One ring in our 80 mm chuck turns the key's motion into jaw travel. Heights are from the chuck's back face, in millimetres.

It turns on a 29.96 hub in a room 55 across, under a ceiling at 32.3. A sleeve, 30.2 to 37 across, holds it up from below at 25.35.

It is driven from below by bevel pinions with 7 teeth, module 2 at radius 27, their axes radial at height 16.5 and their teeth reaching in to radius 21. The key puts 20 N m on one pinion.

Three jaws at 120° reach down to height 30 with teeth 2.45 wide at a pitch of 5, each jaw's a third of a pitch further out than the last. One turn must move them 5. They grip with 10 kN together and must hold when the key is taken away.

Greased; fine chips get in. 1,500 a year.

Module 2 at a radius of 27 mm makes 27 teeth, so 20 N m at the key becomes 77 N m here. At the teeth's mean radius of 24 mm that is 3.2 kN on one tooth, about 180 MPa in shear. This calls for 42CrMo4, turned from tempered bar. Spiral and teeth are then milled, and nitriding hardens the surfaces with little distortion before bore and face are ground.

The upper face carries a spiral of 5 mm pitch. Its groove is 2.6 mm wide, 0.15 mm more than the jaws' teeth, and 2.6 mm deep, so they clear its floor. At the inner radius of 15 mm the slope is 5/(2π x 15), or 3°, and it falls further out; friction holds the grip.

The bore is 30 mm and the outside 54.6 mm. The face stops 0.05 mm short of the ceiling. The gaps between the bevel teeth have 0.5 mm root radii to spread the stress.

The part in build123d (millimetres):

```python
"""Scroll."""

from math import asin, atan, cos, hypot, radians, sin, tan
from build123d import *

FLOAT = 0.05
CEILING = 32.3
CHUCK_HUB_D = 30
PITCH, LAND_W, SPIRAL_R, SPIRAL_ARCS, SPIRAL_H, SCROLL_D = 5, 2.4, 15, 14, 2.6, 54.6
CROWN_TEETH = 27
PINION_TEETH = 7
BEVEL_ADDENDUM = 0.85
BEVEL_FROM = 21
CROWN_ROOT_R = 0.5
SCROLL_SEAT = 25.5
PINION_Z = 16.5
CROWN_CONE = atan(CROWN_TEETH / PINION_TEETH)
BEVEL_STEP = 2 * sin(CROWN_CONE) / CROWN_TEETH  # one module, as an angle at the apex
CROWN_TIP = CROWN_CONE + BEVEL_ADDENDUM * BEVEL_STEP
CROWN_ROOT = CROWN_CONE - 1.25 * BEVEL_STEP
BEVEL_ANGLE = asin(sin(radians(30)) / sin(CROWN_ROOT))  # the pressure angle that a 60 degree cutter leaves along the root


def polar(r, angle):
    return r * cos(radians(angle)), r * sin(radians(angle))


def chamfered(corners):
    """Turns each (x, y, size) among the (x, y) corners into a chamfer."""
    points = []
    for k, (x, y, *size) in enumerate(corners):
        for u, v, *_ in (corners[k - 1], corners[(k + 1) % len(corners)]) if size else ():
            share = size[0] / hypot(u - x, v - y)
            points.append((x + (u - x) * share, y + (v - y) * share))
        if not size:
            points.append((x, y))
    return points


def turned(corners):
    """A solid of revolution about z, from (diameter, z) and (diameter, z, chamfer) corners."""
    with BuildPart() as part:
        with BuildSketch(Plane.XZ):
            Polygon(*chamfered([(d / 2, *rest) for d, *rest in corners]), align=None)
        revolve(axis=Axis.Z)
    return part.part


def spiral(offset, first=0, last=SPIRAL_ARCS):
    """Start, middle, end and radius of each 60 degree arc of the scroll's spiral, offset from the middle of its land."""
    for k in range(first, last):
        centre, r = Vector(polar(PITCH / 6, 60 * k + 120)), SPIRAL_R + offset + PITCH * (k + 0.5) / 6
        yield *(centre + Vector(polar(r, 60 * k + a)) for a in (0, 30, 60)), r


def scroll_blank():
    """(diameter, z) corners, from the apex of the bevel teeth."""
    top, seat = CEILING - FLOAT - PINION_Z, SCROLL_SEAT - PINION_Z
    return [(CHUCK_HUB_D, top), (CHUCK_HUB_D, seat), (2 * BEVEL_FROM, seat), (2 * BEVEL_FROM, BEVEL_FROM / tan(CROWN_TIP)),
            (SCROLL_D, SCROLL_D / 2 / tan(CROWN_TIP)), (SCROLL_D, top)]


root = Plane((0, 0, 0), x_dir=(-cos(CROWN_ROOT), 0, sin(CROWN_ROOT)), z_dir=(sin(CROWN_ROOT), 0, cos(CROWN_ROOT)))
with BuildPart() as gap:
    with BuildSketch(root) as vee:
        Polygon((0, 0), (-6, 6 * tan(BEVEL_ANGLE)), (-6, -6 * tan(BEVEL_ANGLE)), align=None)
        fillet(vee.vertices().sort_by(Axis.X)[-1], CROWN_ROOT_R)
    extrude(amount=SCROLL_D, dir=root.z_dir)
    split(bisect_by=Plane.YZ.offset(BEVEL_FROM - 1))
with BuildPart() as part:
    add(turned(scroll_blank()))
    with BuildSketch(Plane.XY.offset(scroll_blank()[0][1])):
        Circle(SCROLL_D)
        with BuildLine():
            inner, outer = list(spiral(-LAND_W / 2)), list(spiral(LAND_W / 2))
            for arc in inner + outer:
                ThreePointArc(*arc[:3])
            Line(inner[0][0], outer[0][0])
            Line(inner[-1][2], outer[-1][2])
        make_face(mode=Mode.SUBTRACT)
    extrude(amount=-SPIRAL_H, mode=Mode.SUBTRACT)
    with PolarLocations(0, CROWN_TEETH):
        add(gap.part, mode=Mode.SUBTRACT)

result = part.part
```
